A removable cover closes the service opening low on the back of a delivery robot, 300 a year, and the controls work through it. From the centre plane and the floor, with x positive to the left as seen from behind, the opening spans x ±140 and z 343 to 416, in a curved wall whose outer face lies 222 mm behind the robot's centre at the bottom and 203 at the top. A stop paddle moves 4 mm fore and aft through the cover on a hub 18.4 mm thick at (0, 380) and three bosses of 11.4 mm at (±32, 359) and (0, 404); it comes off first. A brake knob 20 mm wide at (-118, 362) stays in place. Two push buttons with 12 mm threads belong at (-94, 392) and (-125, 392). Behind, a carrier offers M4 threads at (±84, 354), its seats 4 mm inside the outer face.

The cover continues a wall that curves both ways, so I vacuum form it in ABS and paint it to match; drilling and trimming follow on a nest. The wall is 4 mm, which fills the space to the carrier's seats and keeps the outside flush. The outline stays 1 mm inside the opening all round, so it lifts out without scraping the paint.

The paddle must never rub, since a stop that sticks is worse than a visible gap. Its hub gets a 22 mm hole and each boss 15 mm, which leaves at least 1.8 mm all round.

The knob stays on its control, so the cover has to pass over it: a 23 mm opening gives 1.5 mm round the 20 mm knob. The buttons mount in the cover itself, in 12.2 mm holes, and come away with it on their leads. Two M4 screws in 4.5 mm holes near the lower edge hold it.

The model, in build123d:

```python
"""Hatch."""

import math
from functools import cache
from build123d import *

REAR = 1
CLEAR = {3: 3.4, 4: 4.5, 5: 5.5, 6: 6.6}  # ISO 273 medium


def pair(x, y):
    return [(-x, y), (x, y)]


def polar(radius, angle, centre=(0, 0)):
    return (centre[0] + radius * math.cos(math.radians(angle)), centre[1] + radius * math.sin(math.radians(angle)))


SKIN = [
    (0, 248, 253, 253, 2, 2),
    (75, 248, 253, 253, 2, 2),
    (160, 246, 251, 251, 2, 2),
    (240, 243, 248, 247, 2, 2),
    (300, 239, 243, 236, 2, 2),
    (340, 234, 237, 223, 2.05, 2.1),
    (430, 216, 223, 200, 2.45, 2.7),
    (520, 195, 215, 188, 3.4, 3.6),
    (635, 183, 209, 178, 4.8, 4.8),
    (760, 190, 205, 171, 5.2, 5.6),
    (870, 200, 204, 167, 5.5, 6.2),
    (960, 204, 204, 165, 5.5, 6.5),
]
WALL = 4
HATCH_X, HATCH_Z0, HATCH_Z1, HATCH_GAP = 140, 343, 416, 1
STOP_Z = 380
PADDLE_Y = 232
PADDLE_HOLE_D = 22
GUIDES = [*pair(32, 359), (0, 404)]
GUIDE_HOLE_D = 15
KNOB_X = -118
KNOB_Z = 362
KNOB_D = 20
BUTTON_BEARINGS, BUTTON_Z, BUTTON_D = (114, 122), 392, 12
HATCH_SCREW_BEARINGS, HATCH_SCREW_Z = (69, 111), 354


def outline(*corners):
    """A face through corners (x, y), or (x, y, radius) where they are rounded."""
    with BuildSketch(mode=Mode.PRIVATE) as sketch:
        with BuildLine():
            Polyline([corner[:2] for corner in corners], close=True)
        make_face()
        for x, y, *radius in corners:
            if radius:
                fillet(sketch.vertices().sort_by_distance((x, y, 0))[0], radius[0])
    return sketch.sketch.face()


def symmetric(*corners):
    """The outline whose right half has these corners."""
    return outline(*corners, *((-x, *rest) for x, *rest in reversed(corners) if x))


def prism(face, plane, start, end):
    """A face drawn on a plane, run from start to end along that plane's normal."""
    return Solid.extrude(plane.offset(start) * face, plane.z_dir * (end - start))


def through(face, side):
    """What an outline in X and Z covers behind the robot's centre, with REAR as its side."""
    return prism(face, Plane.XZ, -side * 60, -side * 300)


def holes(places, diameter, depth=None):
    with Locations(*places):
        Hole(diameter / 2, depth)


def skin_row(z):
    """The row at any height, on curves that never overshoot the given rows."""
    rates = [[(v - u) / (b[0] - a[0]) for u, v in zip(a, b)] for a, b in zip(SKIN, SKIN[1:])]
    slopes = [rates[0], *([2 * p * q / (p + q) if p * q > 0 else 0 for p, q in zip(a, b)] for a, b in zip(rates, rates[1:])), rates[-1]]
    k = sum(row[0] <= z for row in SKIN) - 1
    h = SKIN[k + 1][0] - SKIN[k][0]
    t = (z - SKIN[k][0]) / h
    return [(1 + 2 * t) * (1 - t) ** 2 * a + t * (1 - t) ** 2 * h * p + t * t * (3 - 2 * t) * b + t * t * (t - 1) * h * q
            for a, b, p, q in zip(SKIN[k], SKIN[k + 1], slopes[k], slopes[k + 1])][1:]


def skin_point(bearing, z, inset=0.0):
    """The point at a bearing from +X and a height, on the surface that lies inset inside the skin."""
    half, front, rear, full_front, full_rear = skin_row(z)
    c, s = polar(1, bearing)
    reach, n = (rear, full_rear) if s > 0 else (front, full_front)
    k = (abs(c) ** n + abs(s) ** n) ** (-1 / n)
    point = Vector(half * k * c, reach * k * s, z)
    if not inset:
        return point
    normal = skin_normal(bearing, z)
    level = Vector(normal.X, normal.Y)
    return point - level * (inset / level.length ** 2)


def skin_normal(bearing, z):
    along, upward = skin_point(bearing + 0.1, z) - skin_point(bearing - 0.1, z), skin_point(bearing, z + 1) - skin_point(bearing, z - 1)
    return along.cross(upward).normalized()


def on_skin(bearing, z, inset=0.0):
    """A place on the skin, its Z pointing outward and its X level."""
    normal = skin_normal(bearing, z)
    return Plane(skin_point(bearing, z) - normal * inset, x_dir=Vector(0, 0, 1).cross(normal), z_dir=normal).location


def skin_section(z, inset):
    return Wire([Edge.make_spline([skin_point(90 + 6 * k, z, inset) for k in range(60)], periodic=True, parameters=list(range(61)))])


@cache
def plain_skin(inset):
    return Solid.make_loft([skin_section(z, inset) for z in range(20, 941, 40)])


def hatch_outline(gap=0.0):
    return symmetric((HATCH_X - gap, HATCH_Z0 + gap, 6 - gap), (HATCH_X - gap, HATCH_Z1 - gap, 6 - gap))


def hatch_screws(inset):
    return [on_skin(bearing, HATCH_SCREW_Z, inset) for bearing in HATCH_SCREW_BEARINGS]


def buttons(inset):
    return [on_skin(bearing, BUTTON_Z, inset) for bearing in BUTTON_BEARINGS]


def guides(y):
    """Places on the axes of the paddle's three bosses that look to the rear."""
    return [Pos(x, y, z) * Rot(-90, 0, 0) for x, z in GUIDES]


def knob_opening():
    """The hatch comes off over the knob."""
    return Face(Wire.make_circle(KNOB_D / 2 + 1.5, Plane((KNOB_X, KNOB_Z))))


with BuildPart() as hatch:
    add(through(hatch_outline(HATCH_GAP), REAR))
    add(plain_skin(0), mode=Mode.INTERSECT)
    add(plain_skin(WALL), mode=Mode.SUBTRACT)
    holes([Pos(skin_point(90, STOP_Z)) * Rot(-90, 0, 0)], PADDLE_HOLE_D, 12)
    holes(guides(PADDLE_Y), GUIDE_HOLE_D, 40)
    add(through(knob_opening(), REAR), mode=Mode.SUBTRACT)
    holes(buttons(0), BUTTON_D + 0.2, 10)
    holes(hatch_screws(0), CLEAR[4], 10)

result = hatch.part
```
